- Fixed abutment for the screw that tensions a toothed belt. The screw's head bears on the lug, and its thread draws the idler's slider toward it.
- 450 a year, three in each machine.
- Datum: an M3 thread in a flat wall, which holds the lug down.
- The M3 draw screw runs parallel to the wall, 5 mm out from it and 5 mm to one side of the thread. Its head is 5.5 mm across.
- Pull while the belt is being tensioned: 40 N, from two runs of 20 N. Clamps hold the slider afterwards.
- On the other side of the thread a carriage passes 4.25 mm from the thread's axis.
- Another moving part passes over the lug, 10 mm out from the wall. The hold-down screw's head, 1.65 mm high, must clear it too.

A small block with two crossed holes does this job. It is milled from 6061-T6, cross-drilled for the draw screw and anodised. The screw's head presses on about 14.7 mm², so 40/14.7 = 2.7 MPa, which aluminium bears easily.

- **Height:** 8 mm. With the 1.65 mm screw head that makes 9.65 mm, which leaves 0.35 mm under the part that passes over. The draw screw's head still lies wholly within the end face's height.
- **Plan:** 8 x 12 mm, set off centre. It reaches only 3.5 mm toward the carriage, which clears it by 0.75 mm, and 8.5 mm toward the draw screw.
- **Holes:** both 3.4 mm. At 5 mm apart they keep 1.6 mm of metal between them.
- **Tipping:** the pull acts 5 mm up and the lug's edge is 4 mm from the hold-down screw, which so carries 40 x 5/4 = 50 N, little for an M3.

The model, in OpenSCAD:

```openscad
// Tension lug. The draw screw's head bears on it.

$fn = 96;

CLEAR_3 = 3.4;
DRAW_Z = 5;
LUG_L = 8;
LUG_W = 12;
LUG_H = 8;
LUG_HOLES = 5;
LUG_R = 1;
eps = 0.01;

module lug() {
    difference() {
        linear_extrude(LUG_H)
            translate([0, -LUG_HOLES / 2])
                offset(r = LUG_R)
                    square([LUG_L - 2 * LUG_R, LUG_W - 2 * LUG_R], center = true);

        translate([0, 0, -eps])
            cylinder(d = CLEAR_3, h = LUG_H + 2 * eps);

        translate([0, -LUG_HOLES, DRAW_Z])
            rotate([0, 90, 0])
                cylinder(d = CLEAR_3, h = LUG_L + 2 * eps, center = true);
    }
}

lug();
```
